A 1:1 toothed belt drive tilts the wrist of a welding robot, and the same pulley is wanted at both ends. The belt is HTD with 5 mm pitch, 9 mm wide, and needs 24 teeth. Both shafts are 8 mm across with a seat for a 3 mm key. From the belt's centre plane, the motor's shaft ends only 2 mm beyond; on the driven shaft a bearing's face lies 7 mm inward, and there only its inner ring, up to 11 mm across, may be touched. Round that ring a lip of the bearing's housing, 16 mm in bore and 28 mm across, stands 1.2 mm out from the bearing's face. The two pulleys are fitted facing opposite ways. Each carries up to 1 N m at 4,900 rpm, in a closed, dry cover, and must come off for service. With two in each robot, 600 are needed a year.

At 1 N m the belt pulls 1/0.0191 = 52 N, so strength is no issue and low inertia counts. I turn the pulley from 6061 bar and mill the grooves.

The toothed part is 10 mm wide for the 9 mm belt. Each pulley has one flange, 42 mm across, which stands about 0.8 mm above the belt's back. Because the two face opposite ways, the pair guides the belt on both sides with half the flanges.

A hub 10.6 mm across and 1.75 mm long touches only the inner ring of the bearing and sets the belt's plane. It reaches through the housing's lip and keeps the toothed part 0.55 mm off it. A 3 mm key carries the torque: 1 N m at 4 mm radius is 250 N. An M4 set screw presses on the key through a tooth gap. It sits almost at the belt's centre plane, so on the short motor shaft its centre still lies 1.75 mm inside the end.

The model, in FreeCAD:

```python
"""Pulley 24. z = 0 is the flange's outer face; the belt's centre plane lies at z = 6.75, and the hub ends at z = 13.75."""

import math
import FreeCAD as App
import Part
from FreeCAD import Vector

BELT_PITCH = 5
PULLEY_WIDE = 12
PULLEY_FLANGE = 2
PULLEY_BORE = 8


def polar(r, angle):
    return (r * math.cos(math.radians(angle)), r * math.sin(math.radians(angle)))


def chamfered(profile):
    """A turned profile: a third number breaks that corner by so much."""
    points = []
    for before, point, after in zip(profile[-1:] + profile[:-1], profile, profile[1:] + profile[:1]):
        if not any(point[2:]):
            points.append(point[:2])
            continue
        for other in (before, after):
            share = point[2] / math.dist(point[:2], other[:2])
            points.append((point[0] + (other[0] - point[0]) * share, point[1] + (other[1] - point[1]) * share))
    return points


def half_section(profile):
    points = [Vector(r, 0, z) for r, z in chamfered(profile)]
    return Part.Face(Part.makePolygon(points + points[:1]))


def pitch_radius(teeth):
    return teeth * BELT_PITCH / math.tau


def tip_radius(teeth):
    return round(pitch_radius(teeth) - 0.57, 2)


GROOVE_R, GROOVE_DEEP, GROOVE_FLARE, GROOVE_TIP = 1.6, 2.2, 6, 0.45  # radius of its floor, depth, lean of each flank, radius at its mouth
SET_Z = (PULLEY_WIDE + PULLEY_FLANGE) / 2

teeth = 24
hub_r, hub_long = 5.3, 1.75  # it bears on the inner ring of a bearing
r = PULLEY_BORE / 2
tip_r = tip_radius(teeth)
keyway = (3, r + 1.4)  # its width, and how far it reaches from the axis


def groove():
    """The centres of the floor and of one rounded tip of the groove on +x, and the way across that flank."""
    along, across = (Vector(*polar(1, GROOVE_FLARE + turn), 0) for turn in (0, 90))
    floor = Vector(tip_r - GROOVE_DEEP + GROOVE_R, 0, 0)
    foot, reach = floor + across * (GROOVE_R + GROOVE_TIP), tip_r + 0.03 - GROOVE_TIP
    return floor, foot + along * (math.sqrt(reach ** 2 - foot.dot(across) ** 2) - foot.dot(along)), across


def groove_face():
    floor, tip, across = groove()
    outward = tip * (1 / tip.Length)
    mouth = tip + outward * GROOVE_TIP
    start = floor + across * GROOVE_R
    end = tip - across * GROOVE_TIP
    middle = tip + (outward - across).normalize() * GROOVE_TIP
    outer = mouth * 1.05

    bottom = Part.Arc(Vector(start.x, -start.y, 0), Vector(tip_r - GROOVE_DEEP, 0, 0), start).toShape()
    flank = [
        Part.LineSegment(start, end).toShape(),
        Part.Arc(end, middle, mouth).toShape(),
        Part.LineSegment(mouth, outer).toShape(),
        Part.LineSegment(outer, Vector(tip_r + 2, 0, 0)).toShape(),
    ]
    mirrored = [edge.mirror(Vector(0, 0, 0), Vector(0, 1, 0)) for edge in flank]
    return Part.Face(Part.Wire(Part.sortEdges([bottom] + flank + mirrored)[0]))


profile = [
    (r, 0, 0.3), (tip_r + 2.5, 0, 0.3), (tip_r + 2.5, PULLEY_FLANGE - 0.3), (tip_r + 0.5, PULLEY_FLANGE), (tip_r, PULLEY_FLANGE),
    (tip_r, PULLEY_WIDE, 0.3), (hub_r, PULLEY_WIDE), (hub_r, PULLEY_WIDE + hub_long), (r, PULLEY_WIDE + hub_long, 0.3),
]
pulley = half_section(profile).revolve(Vector(0, 0, 0), Vector(0, 0, 1), 360)

# Belt grooves
cutter = groove_face().extrude(Vector(0, 0, PULLEY_WIDE))
cutter.translate(Vector(0, 0, PULLEY_FLANGE))
pulley = pulley.cut([cutter.rotated(Vector(0, 0, 0), Vector(0, 0, 1), 360 * k / teeth) for k in range(teeth)])

# Keyway
wide, reach = keyway
pulley = pulley.cut(Part.makeBox(reach, wide, 4 * PULLEY_WIDE, Vector(0, -wide / 2, -2 * PULLEY_WIDE)))

# Set screw on the key, and the way to it
mouth = tip_r - reach - 11
depth = tip_r - r - mouth + 0.8
way = Part.makeCylinder(4.5 / 2, mouth, Vector(tip_r - mouth, 0, SET_Z), Vector(1, 0, 0))
screw = Part.makeCylinder(4 / 2, depth, Vector(tip_r - mouth - depth, 0, SET_Z), Vector(1, 0, 0))
pulley = pulley.cut(way).cut(screw)

result = pulley.removeSplitter()
Part.show(result)
```
